- Holds a clamp for a thick cable conduit where it loops over a robot's elbow.
- Datum: the nearer of two M8 threads in a milled pad on the arm. x runs to the other thread, 32 mm away; z stands off the pad; y is to the left of x, seen from above.
- Pad: 66 x 35 mm, of which 62 x 31 mm is milled flat, its middle at x = 16.
- Clamp: foot 36 long and 106 wide, two M8 threads 86 apart across the conduit, whose middle runs 33 mm above the foot's underside. The middle of that underside must be at (−41, 87.5, 17), and the foot rises by 25° toward −x, so that the conduit leaves in an easy curve.
- The conduit tugs with up to 200 N as the elbow moves, millions of times.
- Washing, 0 to 55 °C; hands reach in to change cables.
- 400 a year.

The clamp sits beside the pad and tilted, so the bracket is one sheet with one bend. The foot lies on the pad, and the wing rises by 25° from the bend and carries the clamp. A casting would need a pattern for what a laser and a brake do in minutes.

The wing is 46 mm long, which holds the clamp's 36 mm foot, and the whole bracket is 160 mm wide. Next to the pad the foot is cut back to a strip 26 mm wide, with a rounded inner corner.

The pad holds only the foot, so the tug bends the piece most along a slant, 47 mm long, from the cut-out's inner corner to the end of the bend beside the pad. The conduit's middle lies 69 mm out from that line and 44 mm above it, which gives the worst tug a lever of 82 mm: 200 x 82 = 16.4 N m. In 6.35 mm sheet that makes about 52 MPa, and nearly 60 with the twist, low enough for millions of tugs in mild steel.

The bend's inner radius is 8 mm, more than the sheet's thickness, so it doesn't crack. All four holes are 9 mm for M8. Tumbled edges spare hands, and powder coat keeps off rust.

The part in build123d (millimetres):

```python
"""Elbow bracket. Its foot lies on the arm, and its wing leans out to carry the conduit's holder.

The origin is the sharp outer corner of the bend, in the holder's middle plane. The axes run as in the brief, whose datum thread is at (20, -87.5, 0).
"""

import math
from collections import namedtuple
from build123d import *

NOTCH_ANGLE, NOTCH_DEEP, NOTCH_LONG = 120, 1.5, 16  # a milled V, which this part doesn't have
STOCK = 3  # machining stock on castings
LEAD_IN = 1  # chamfer at pilots
MILL_D = 19.05  # the end mill that cuts the castings
CLEARANCE = {3: 3.4, 4: 4.5, 5: 5.5, 6: 6.6, 8: 9, 10: 11, 12: 13.5, 16: 17.5, 20: 22, 24: 25}
Holder = namedtuple("Holder", "bore high pitch long screw")
THICK_HOLDER = Holder(53, 33, 86, 36, 8)
WING, WING_FOOT, WING_TILT, WING_HOLES = (46, -105, 55), (66, 35), 25, 26  # elbow bracket: width and ends of its wing, length and width of its foot
BRACKET_SHEET = 6.35
BRACKET_BEND = 8


def polar(r, angle, centre=(0, 0)):
    return centre[0] + r * math.cos(math.radians(angle)), centre[1] + r * math.sin(math.radians(angle))


HERE = Location()
SIDE = Plane.XZ.location


def corners(points):
    """For each corner (x, y, radius): where its rounding starts, its middle and its end; a sharp corner is one point."""
    out = []
    for before, here, after in zip([points[-1], *points], points, [*points[1:], points[0]]):
        p = Vector(*here[:2])
        if len(here) == 2:
            out.append([p])
            continue
        a, b = (Vector(*before[:2]) - p).normalized(), (Vector(*after[:2]) - p).normalized()
        half = math.acos(a.dot(b)) / 2
        leg = here[2] / math.tan(half)
        out.append([p + a * leg, p + (a + b).normalized() * (here[2] / math.sin(half) - here[2]), p + b * leg])
    return out


def profile(points):
    """A face inside the corners (x, y) or (x, y, radius)."""
    spots = corners(points)
    arcs = [Edge.make_three_point_arc(*s) for s in spots if len(s) == 3]
    lines = [Edge.make_line(a[-1], b[0]) for a, b in zip(spots, [*spots[1:], spots[0]]) if (a[-1] - b[0]).length > 1e-6]
    return Face(Wire(arcs + lines))


def oblong(w, h, r=0, centre=(0, 0)):
    return [(centre[0] + i * w / 2, centre[1] + j * h / 2, r)[:3 if r else 2] for i, j in ((1, -1), (1, 1), (-1, 1), (-1, -1))]


def turned(points, at=HERE):
    """A revolve of the corners (r, z) about Z."""
    return Solid.revolve(profile(points).moved(SIDE), 360, Axis.Z).moved(at)


def slab(points, z0, z1, at=HERE):
    """An extrusion of the corners (x, y) from z0 to z1."""
    return Solid.extrude(profile(points).moved(Pos(0, 0, z0)), (0, 0, z1 - z0)).moved(at)


def pair(pitch):
    return [Pos(0, side * pitch / 2) for side in (-1, 1)]


Drilling = namedtuple("Drilling", "at d depth tap tap_depth pitch flat chamfer", defaults=(0, 0, 0, False, 0))
Seat = namedtuple("Seat", "at d inner high pilot", defaults=(0, STOCK + 1, False))
Land = namedtuple("Land", "at w h high", defaults=(STOCK + 1,))  # an oblong seat
Notch = namedtuple("Notch", "at long", defaults=(NOTCH_LONG,))  # a V along X


def through(at, size, deep):
    return Drilling(at, CLEARANCE[size], deep)


def cutter(feature):
    """What a drilling, a seat, a land or a notch takes away."""
    if isinstance(feature, Notch):
        r, half = (NOTCH_DEEP + 1) * math.tan(math.radians(NOTCH_ANGLE / 2)), feature.long / 2
        ends = [turned([(0, -NOTCH_DEEP), (r, 1), (0, 1)], feature.at * Pos(x, 0) * Rot(0, 0, 90)) for x in (-half, half)]
        return slab([(0, -NOTCH_DEEP), (r, 1), (-r, 1)], -half, half, feature.at * ALONG_X) + ends
    if isinstance(feature, Land):
        return slab(oblong(feature.w, feature.h, MILL_D / 2), 0, feature.high, feature.at)
    r = feature.d / 2
    if isinstance(feature, Seat):
        top = [(r, feature.high - LEAD_IN), (r + LEAD_IN + 0.5, feature.high + 0.5)] if feature.pilot else [(r, feature.high)]
        return turned([(feature.inner / 2, 0), (r, 0), *top, (feature.inner / 2, top[-1][1])], feature.at)
    wide, c = feature.tap / 2 or r, feature.chamfer
    mouth = [(wide + c + 1, 1), (wide, -c)] if c else [(wide, 1)]
    mouth += [(wide, -feature.tap_depth), (r, -feature.tap_depth)] * bool(feature.tap)
    return turned([(0, 1), *mouth, (r, -feature.depth), (0, -feature.depth - (0 if feature.flat else 0.6 * r))], feature.at)


def machine(*groups):
    """Cuts lists of seats and drillings from the part that is being built."""
    for group in groups:
        add([cutter(feature) for feature in group], mode=Mode.SUBTRACT, clean=False)


ALONG_X = Plane.YZ.location


def up(z):
    return Pos(0, 0, z)


WING_HOLDER = Rot(0, WING_TILT, 0) * Pos(-WING_HOLES, 0, BRACKET_SHEET)
WING_NOTCH = [(26, WING[1] + WING_FOOT[1], 8), (80, WING[1] + WING_FOOT[1]), (80, 60), (26, 60)]
WING_SCREWS = [Pos(x, WING[1] + WING_FOOT[1] / 2) for x in (20, 52)]

t, (wide, y0, y1) = BRACKET_SHEET, WING
tip = polar(wide, 180 - WING_TILT)
with BuildPart() as bracket:
    add(slab([(WING_FOOT[0], 0), (WING_FOOT[0], t), (t * math.tan(math.radians(WING_TILT / 2)), t, BRACKET_BEND), polar(t, 90 - WING_TILT, tip), tip, (0, 0, BRACKET_BEND + t)], -y1, -y0, SIDE))
    add(slab(WING_NOTCH, -1, t + 1), mode=Mode.SUBTRACT)
    machine([through(p * up(t), 8, t + 1) for p in WING_SCREWS], [through(WING_HOLDER * p, 8, t + 1) for p in pair(THICK_HOLDER.pitch)])

result = bracket.part
```
